- Spur wheel that turns the innermost tube of a robot's wrist.
- Datum: a shoulder on the tube, 50 mm in diameter. Behind it the tube's seat is 47 mm in diameter and 9 mm long, with a key 3 × 3 × 8.
- Pinion: 20 teeth, module 1, 40 mm off the axis, from 0 to 9 mm behind the datum.
- Other gears turn 1 mm ahead of the datum and 9 mm behind it.
- Torque: 20 N·m continuous, 30 N·m peak, both ways; up to about 85 rpm.
- Runs in grease. 300 a year.

Forty millimetres to a 20-tooth pinion of module 1 makes this a 60-tooth wheel, 62 mm outside. With a gear close on either side, 8 mm of width is what fits while keeping 1 mm free behind.

That is narrow for the load. At the peak the tooth force is 30/0.03 = 1,000 N, and over 8 mm of module 1 teeth the root sees about 300 MPa. Soft steel would not last, so the wheel is 16MnCr5, hobbed and case-hardened.

The bore is ground 0.05 mm under the tube's 47 mm, a press fit that centres the teeth. In so short a hub I do not trust the press alone with reversing torque, so a broached 3 mm keyway shares it. Between keyway and tooth roots 3.8 mm of rim remains.

The part in FreeCAD (millimetres):

```python
"""Ring gear 6. The datum, the tube's shoulder, is at z = 106, and +z points behind it."""

import math
import FreeCAD as App
import Part
from FreeCAD import Vector


def polar(radius, angle, z):
    return Vector(radius * math.cos(math.radians(angle)), radius * math.sin(math.radians(angle)), z)


Z = Vector(0, 0, 1)
PRESS = 0.05
WRIST_MODULE = 1
RING_TEETH = 60
RING_FACE = (106, 114)
SPUR_BACKLASH = 0.05
GEAR_6_SEAT = 47
RING_DIAMETER = 62
RING_EDGE = 0.3
RING_KEY = (3, 3, 8)


def rod(d, z0, z1):
    return Part.makeCylinder(d / 2, z1 - z0, Vector(0, 0, z0))


def block(x0, x1, y0, y1, z0, z1):
    return Part.makeBox(x1 - x0, y1 - y0, z1 - z0, Vector(x0, y0, z0))


def half_tooth(module, teeth, radius, backlash):
    """Half the angle, in degrees, that a 20 degree involute tooth takes at a radius."""
    pitch = module * teeth / 2
    pressure = math.acos(pitch * math.cos(math.radians(20)) / radius)
    return math.degrees((math.pi * module / 2 - backlash) / (2 * pitch) + math.tan(math.radians(20)) - math.radians(20) - math.tan(pressure) + pressure)


def spur_flanks(module, teeth, z, addendum=1.25, dedendum=1.25, backlash=SPUR_BACKLASH):
    """The flanks of a spur gear in turn round it, three points each, with a tooth on +x."""
    pitch = module * teeth / 2
    radii = (pitch - dedendum * module, pitch, pitch + addendum * module)
    return [[polar(r, 360 * k / teeth + side * half_tooth(module, teeth, r, backlash), z) for r in radii[::-side]]
            for k in range(teeth) for side in (-1, 1)]


def spur_gaps(module, teeth, z0, z1):
    """The gaps between the teeth of a spur gear."""
    flanks, gaps = spur_flanks(module, teeth, z0), []
    for falling, rising in zip(flanks[1::2], flanks[2::2] + flanks[:1]):
        edges = [Part.Arc(*falling).toShape(), Part.makeLine(falling[2], rising[0]),
                 Part.Arc(*rising).toShape(), Part.makeLine(rising[2], falling[0])]
        gaps.append(Part.Face(Part.Wire(edges)).extrude(Z * (z1 - z0)))
    return gaps


def keyway_top(d, key):
    return d / 2 + 0.4 * key[1] + 0.2


def keyway(d, key, z0, z1):
    return block(0, keyway_top(d, key), -key[0] / 2, key[0] / 2, z0, z1)


gear = rod(RING_DIAMETER, *RING_FACE).cut(rod(GEAR_6_SEAT - PRESS, *RING_FACE))
gear = gear.makeChamfer(RING_EDGE, [e for e in gear.Edges if isinstance(e.Curve, Part.Circle)])
# Half a tooth's turn puts the seams in a gap and in the keyway, so no face is split
gear = gear.rotated(Vector(0, 0, 0), Z, 180 / RING_TEETH)
gear = gear.cut(spur_gaps(WRIST_MODULE, RING_TEETH, *RING_FACE))
gear = gear.cut(keyway(GEAR_6_SEAT, RING_KEY, *RING_FACE))

result = gear
Part.show(result)
```
